- Grips two cables under a moving carriage, so that their loops never pull on joints or read head. 300 a year.
- Datum: x from the clamp's middle, y from the motor yoke's front face, z down from the carriage's underside.
- Motor cable: 6 mm, soft jacket. It comes from a grommet 39 mm to the right at y -24, z 13.4, and seen from above it should run straight on to y -10 here.
- Encoder cable: 3.9 mm, parallel to x, at y 7.5.
- Carriage: M3 threads, 6 mm deep, at y -16.5 and -3.5.
- Below: a glass scale passes at z 11.4 between y 2 and 10. In front of y 0 there is an open channel.
- The carriage ends 5.5 mm to the left of the datum.
- Accelerations to 240 m/s² (150 N of peak force on the bare carriage's 0.63 kg; 27 m/s² with its full 5 kg of payload), millions of cycles.

Seen from above, a line from the grommet to y -10 runs 14 mm back in 39, which is 20 degrees, so the motor cable's groove is cut at that angle and the cable is not bent sideways at its grip. The encoder cable's groove is straight.

Both grooves are round-bottomed and 0.8 of their cable's diameter deep: 4.8 and 3.1 mm. With the clamp tight against the carriage, the squeeze is set by the groove and not by the fitter's hand.

The bar is 10 x 32 x 7.5 mm. It leaves 2.7 mm of metal under the larger cable and 3.9 mm of air over the scale. The screw heads hang over the open channel, clear of the glass. Both screws flank the motor cable, so the thin one is held by the bar's overhang, 11 mm from the nearer screw. Its light pull allows that: at 240 m/s² some 0.3 m of moving loop, about 8 g, pulls with 2 N.

It is milled from 6061-T6, tumbled so that no edge cuts a jacket, and anodised black.

The part in FreeCAD (millimetres):

```python
"""Cable clamp. Here z runs up from its lower face; the grooved face, at z = CLAMP_H, lies against the carriage."""

import FreeCAD as App
import Part
from FreeCAD import Vector

CLEAR = {2: 2.4, 2.5: 2.9, 3: 3.4, 4: 4.5}


def row(count, pitch, middle=0):
    return [middle + (k - (count - 1) / 2) * pitch for k in range(count)]


MOTOR_CABLE_D, ENCODER_CABLE_D = 6, 3.9
CLAMP_L = 10
CLAMP_Y = (-20, 12)
CLAMP_H = 7.5
CLAMP_R = 1
MOTOR_GROOVE_Y, MOTOR_GROOVE_ANGLE, MOTOR_GROOVE_W = -10, 20, 6.35
CLAMP_SCREW_Y = row(2, 13, MOTOR_GROOVE_Y)
ENCODER_GROOVE_Y, ENCODER_GROOVE_W = 7.5, 3.97
GRIP = 0.8  # the grooves' depth, as a share of their cables' diameter

CLAMP_GROOVES = [(MOTOR_GROOVE_Y, -MOTOR_GROOVE_ANGLE, MOTOR_GROOVE_W, GRIP * MOTOR_CABLE_D),
                 (ENCODER_GROOVE_Y, 0, ENCODER_GROOVE_W, GRIP * ENCODER_CABLE_D)]  # y, angle, width, depth


def groove(width, depth):
    """A round-bottomed groove along x, its open side at z = 0 and running on above it."""
    x, r = -CLAMP_L, width / 2
    left, right = Vector(x, -r, r - depth), Vector(x, r, r - depth)
    top_left, top_right = Vector(x, -r, depth), Vector(x, r, depth)
    profile = Part.Wire([
        Part.Arc(left, Vector(x, 0, -depth), right).toShape(),
        Part.LineSegment(right, top_right).toShape(),
        Part.LineSegment(top_right, top_left).toShape(),
        Part.LineSegment(top_left, left).toShape(),
    ])
    return Part.Face(profile).extrude(Vector(2 * CLAMP_L, 0, 0))


clamp = Part.makeBox(CLAMP_L, CLAMP_Y[1] - CLAMP_Y[0], CLAMP_H, Vector(-CLAMP_L / 2, CLAMP_Y[0], 0))
corners = [e for e in clamp.Edges if abs(e.CenterOfMass.z - CLAMP_H / 2) < 1e-6]
clamp = clamp.makeFillet(CLAMP_R, corners)

for y, angle, width, depth in CLAMP_GROOVES:
    place = App.Placement(Vector(0, y, CLAMP_H), App.Rotation(Vector(0, 0, 1), angle))
    clamp = clamp.cut(groove(width, depth).transformed(place.toMatrix()))

for y in CLAMP_SCREW_Y:
    clamp = clamp.cut(Part.makeCylinder(CLEAR[3] / 2, CLAMP_H, Vector(0, y, 0)))

result = clamp
Part.show(result)
```
